Under a bump-and-go toy, two driven wheels sit in a turret that turns freely about a vertical axis. Datum: that axis, floor at z 0.

- Gear case, ABS: bearing hole 6.15 mm, from z 22.4 (underside, with a 0.3 mm chamfer) to 25.75. A gear turns above z 26.
- Sole: opening 33.4 mm, floor top at z 3.1. The turret must not drop out when the toy is lifted. Nearest neighbour 19 mm from the axis.
- Drive spindle: 3 mm, down the axis. Its acetal mitre gear, 10.7 mm, has its back at z 16.5 and pushes up, with about 3 N when the motor stalls.
- Wheel axle: 2 mm, 27 mm long, at z 10, fitted from below. The 20 mm wheels' outer faces are at x 10.8 and −10.65; gear thrust pushes the first one outward.
- A cover plate from below: 2.2 × 8 screws at y ±10, meeting at z 5.5.
- Load 70 N down when the toy is squeezed; up to 133 rpm when it is blocked.
- Greased. 100,000 a year.

The turret is a bearing on every side: for the spindle, for the axle and in the gear case. Acetal slides well on steel and on ABS, so one moulding does it all without bushes.

It is a hood, open below. A 6 mm neck runs in the case and is bored 3.1 mm for the spindle. It ends 0.15 mm under the gear above. Round the neck a raised ring of 8.8 mm carries the toy: 70 N on about 25 mm² is 2.8 MPa. A flange of 36 mm stands 0.4 mm above the sole's floor and catches the turret when the toy is lifted.

Two pillars inside hold the axle in 2.1 mm grooves that open downward, so the complete wheel set drops in before the plate closes it. The pillars also stop the wheels sideways, and a face at z 16.55 stops the upper gear. Together they keep the mitre teeth in mesh.

Pillars and screw bosses are cored against sinks. Wear of the neck in ABS is to be tested. So is wear above the upper gear, where its back runs on the turret: it is acetal too, which slides less well on itself, though 3 N on about 17 mm² is under 0.2 MPa and the face is greased.

CAD program (CadQuery, mm):

```python
"""Turret. Built on its own axis, with the floor at z = 0."""

import math
import cadquery as cq


def tan(degrees):
    return math.tan(math.radians(degrees))


WALL = 1.6  # shells
RIB = 1.2  # ribs and the walls of inner cases
DRAFT = 1  # walls along the pull, degrees
FINE = 0.6  # draft of ribs, posts and bores, degrees
COVE = WALL / 2
PLAY = 0.15  # between mouldings that sit in each other
RUN = 0.25  # between mouldings that move on each other
SNUG = 0.05  # at thrust faces and seats that locate
SCREW_L = 8
PILOT = 1.8
BOSS_D = 4.4
PIN_D = 2
RUNNING = 2.1
COLLAR_D = 3  # the middle of spindle and axle: gears and wheels are pressed home against its shoulders
OUTPUT_Z = 26
CASE_Z = 22.4
MITRE_BACK = 6.5
WHEEL_R = 10
WHEEL_W = 4
WHEEL_X = (MITRE_BACK, PLAY - MITRE_BACK)  # inner faces: one on the mitre gear's back, one on the axle's shoulder
TURRET_R, TURRET_Z, TURRET_FLANGE, TURRET_NECK, TURRET_SCREW_Y = 16, 3.5, 18, 6, 10
AXLE_L = 27


def post(root, tip, d, draft=FINE):
    """A round post or bore, d across at its tip and wider toward its root."""
    way = cq.Vector(*tip) - cq.Vector(*root)
    cone = cq.Solid.makeCone(d / 2 + way.Length * tan(draft), d / 2, way.Length, cq.Vector(*root), way)
    return cq.Workplane(obj=cone)


def block(x, y, z, draft):
    """A rib, pad or pocket between pairs of limits. It runs down from the first z limit, its root, to the second, where it has these sizes."""
    root, tip = z
    grow = (root - tip) * tan(draft)
    plane = cq.Plane(origin=(sum(x) / 2, sum(y) / 2, root), xDir=(1, 0, 0), normal=(0, 0, -1))
    return (
        cq.Workplane(plane)
        .rect(x[1] - x[0] + 2 * grow, y[1] - y[0] + 2 * grow)
        .extrude(root - tip, taper=draft)
    )


def about(half):
    return -half, half


def turned(points, start=50):
    """A solid of revolution from (radius, height) points."""
    return (
        cq.Workplane("XZ")
        .polyline(points)
        .close()
        .revolve(360, (0, 0, 0), (0, 1, 0))
        .rotate((0, 0, 0), (0, 0, 1), start)
    )


def both(solid):
    return solid.mirror("YZ", union=True)


def pilot(y, mouth, depth=SCREW_L, d=PILOT):
    """The hole in which a screw forms its thread, d across at its mouth."""
    return post((0, y, mouth - 1), (0, y, mouth + depth), d - 2 * depth * tan(FINE), FINE)


def bore(d, z0, z1, lead=0.3):
    """A shaft's hole with a lead-in at its lower end."""
    return turned([(0, z0 - 1), (d / 2 + lead, z0 - 1), (d / 2 + lead, z0), (d / 2, z0 + lead), (d / 2, z1 + 1), (0, z1 + 1)])


r, z, top, side = TURRET_R, TURRET_Z, CASE_Z - 0.5, WHEEL_X[0] + WHEEL_W + RUN
thrust = WHEEL_R + MITRE_BACK + SNUG  # the upper mitre gear bears here, and the lower one through its wheel on a pillar
outside = [(TURRET_FLANGE, z), (TURRET_FLANGE, z + RIB), (r + 0.2, z + RIB), (r, 13.5), (12.3, top), (4.5, top), (4.4, CASE_Z), (TURRET_NECK / 2, CASE_Z),
           (TURRET_NECK / 2, OUTPUT_Z - 0.4), (TURRET_NECK / 2 - 0.3, OUTPUT_Z - PLAY), (0, OUTPUT_Z - PLAY)]
room = turned([(0, z - 1), (r - 1.2, z - 1), (r - 1.4, 13.2), (11.4, top - 1.4), (3.1, top - 1.4), (3, thrust), (0, thrust)])
pillars = both(block((side + 0.2, r), about(2.4), (top, z - 1), FINE))
room = room.cut(pillars)
for y in about(TURRET_SCREW_Y):
    room = room.cut(post((0, y, top), (0, y, z + 2), BOSS_D))

turret = turned([(0, z), *outside]).cut(room)
turret = (
    turret.edges("%CIRCLE")
    .filter(lambda e: abs(e.Center().z - (z + RIB)) < 0.01 and e.radius() < TURRET_FLANGE - 1)
    .fillet(RIB / 2)
)
turret = turret.edges().filter(lambda e: abs(e.Center().z - (top - 1.4)) < 0.01).fillet(COVE)

# the axle's bearings, open below
b = RUNNING / 2
bearings = (
    cq.Workplane("YZ")
    .moveTo(-b, WHEEL_R - 0.05)
    .lineTo(-b - 0.1, z - 1)
    .lineTo(b + 0.1, z - 1)
    .lineTo(b, WHEEL_R - 0.05)
    .threePointArc((0, WHEEL_R - 0.05 + b), (-b, WHEEL_R - 0.05))
    .close()
    .extrude(AXLE_L / 2 + 0.3, both=True)
)
turret = turret.cut(bearings).cut(bore(COLLAR_D + RUNNING - PIN_D, thrust, OUTPUT_Z))
for y in about(TURRET_SCREW_Y):
    turret = turret.cut(pilot(y, z + 2))
    turret = turret.cut(post((0, y, top + 1), (0, y, z + SCREW_L + 3.4), 2, DRAFT))
turret = turret.cut(both(block((side + 1.8, r + 1), about(1), (top + 1, WHEEL_R + 2.6), DRAFT)))

result = turret
```
